Four castors hang under a robot's base plate, and their mounting plates must sit 14 mm below its underside to bring the body to the right height. Design the distance piece for each M6 screw; there are four screws per castor, on a 75 × 45 mm pattern. The castor plate measures 95 × 65 mm, so each screw is 10 mm from two edges. The piece carries the screw's clamping force, about 9 kN, and a castor's share of a 60 kg robot. At four castors a robot, 1,920 are used each year.

Clamping, not the robot's weight, sets the size. A plain ring with a 6.6 mm bore clears the M6 screw, and a 14 mm outside diameter leaves 120 mm² of metal. Under 9 kN that is 75 N/mm², well within 6061-T6. Its 7 mm radius also stays 3 mm inside the castor plate's edges.

Length is the one size that matters: all four under a castor must be 14 mm, or the plate is pulled out of level. I turn and drill them from bar, which gives square ends and suits nearly two thousand a year. Separate rings also save a milled block under each castor.

The model, in FreeCAD:

```python
"""Castor spacer."""

import FreeCAD as App
import Part
from FreeCAD import Vector

CLEAR = {3: 3.4, 4: 4.5, 5: 5.5, 6: 6.6, 8: 9.0}
BASE_Z = 142
CASTOR_H = 128

height = BASE_Z - CASTOR_H
spacer = Part.makeCylinder(14 / 2, height)
bore = Part.makeCylinder(CLEAR[6] / 2, height + 2, Vector(0, 0, -1))

result = spacer.cut(bore)
Part.show(result)
```
